- A round, blue-lit window in the side of a hotel robot's skirt, outside each drive wheel.
- Datum: the flat seat in the skirt, z outward. The seat's recess is 100.6 mm across, the hole through it 92.7 mm.
- Behind it hangs a round lamp board, 80 mm across and 1.6 thick, with its front face at z -9. Three 3.2 mm holes lie on a 68 mm circle, at 0, 120 and 240 degrees, for 2.9 × 9.5 tapping screws from behind.
- The window alone carries the board.
- It meets trolleys, shoes and mop water.
- 4,000 a year.

Knocks near the floor call for polycarbonate, tinted blue. Since the window must also hold the lamp board, I mould the posts in one with it.

The disc is 100 mm across and lies on the seat by its rim. The recess centres it with 0.3 mm all round. A ring behind it, 91 mm across and 3 mm deep, enters the hole with 0.85 mm all round; the rim is then bonded.

The face has a raised hub, a sunk ring and a raised field. The back follows each step, so the wall stays 2.2 mm and the light is even. Without that, the thick places would sink and show darker. Three such spots remain, where the bosses stand: their walls are 1.9 mm at the foot, 86% of the window's, where 60% is usual, and their screws shade it too. I leave them so: with walls of 1.3 mm a boss would be only 4.9 mm across, and round a 2.9 mm screw it should be twice the screw, 5.8 mm, or it may split. A ring 2 mm thick at its foot would show as a line round the edge. It carries nothing, so it is 1.3 mm thick there, 59% of the window's wall.

Three bosses reach back to z -9, which leaves 8 to 10 mm between board and window for the light to spread. Their pilot holes stop 2.4 mm short of the outer face. A screw enters 7.9 mm of the 9.8 mm hole, so it cannot push through.

If the bosses and the ring met the window's back at sharp corners, a knock could crack the polycarbonate there. So the foot of each boss, and the ring's foot on both sides, has a radius of 0.5 mm, about a quarter of the wall. Outside the ring it needs the 0.85 mm: with only 0.35 mm to the hole's edge, the radius would ride on that edge and hold the rim off its seat. The raised field reaches 39 mm from the middle, so that each boss stands wholly on the flat behind it. If it ended at 36 mm, the step in the back would run under the bosses and break into their radius. With the radius, a boss's foot is 7 mm across instead of 6, and its dark spot grows with it.

The model, in build123d:

```python
"""Wheel lens. The lit disc: a rim, a sunk ring and a hub. z = 0 is its seat in the skirt."""

import math
from build123d import *

LENS_D = 100
LENS_SEAT = 92
LIGHT_BOARD_PCD = 68
LIGHT_BOARD_Z = -9
PILOT = 2.3
FOOT_R = 0.5  # where bosses and ring meet the window's back


def at(point, up, along=None):
    """A place whose z is up: a screw's head side."""
    return Location(Plane(point, x_dir=along, z_dir=up))


DOWN = (0, 0, -1)


def cone(place, radius, z0, z1, degrees=1):
    """A round core along a place's z that grows from z0 to z1."""
    return place * Solid.make_cone(radius, radius + (z1 - z0) * math.tan(math.radians(degrees)), z1 - z0, Plane.XY.offset(z0))


def pilot(place, length):
    """A drafted hole for a 2.9 tapping screw, from its wide end at the place along -z."""
    return cone(place, PILOT / 2 + 0.07 - length * math.tan(math.radians(0.6)), -length, 1, 0.6)


LIGHT_BOARD_HOLES = [(LIGHT_BOARD_PCD / 2 * math.cos(math.radians(a)), LIGHT_BOARD_PCD / 2 * math.sin(math.radians(a))) for a in (0, 120, 240)]

r, seat = LENS_D / 2, LENS_SEAT / 2
face = [(0, 3.2), (12, 3.2), (15, 1.6), (18, 1.6), (21, 3.2), (39, 3.2), (42, 2.4), (r - 1, 2.4), (r, 1.4)]
back = [(r, 0), (seat - FOOT_R, 0), (seat - 0.6, -3), (seat - 1.6, -3), (seat - 1.8, 0.2), (41.5, 0.2), (38.5, 1), (21.5, 1), (18.5, -0.6), (14.5, -0.6), (11.5, 1), (0, 1)]
with BuildPart() as lens:
    with BuildSketch(Plane.XZ):
        Polygon(*face, *back, align=None)
    revolve(axis=Axis.Z)
    for x, y in LIGHT_BOARD_HOLES:
        add(cone(Pos(x, y), 2.9, LIGHT_BOARD_Z, 1.2, 0.6))
        add(pilot(at((x, y, LIGHT_BOARD_Z), DOWN), 0.8 - LIGHT_BOARD_Z), mode=Mode.SUBTRACT)
    circles = lens.edges().filter_by(GeomType.CIRCLE)
    boss_feet = [e for e in circles if e.radius < 4 and (e @ 0).Z > 0.9]
    ring_foot = [e for e in circles if seat - 2 < e.radius < seat and (e @ 0).Z > -1]  # inside and outside
    fillet(boss_feet + ring_foot, FOOT_R)

result = lens.part
```
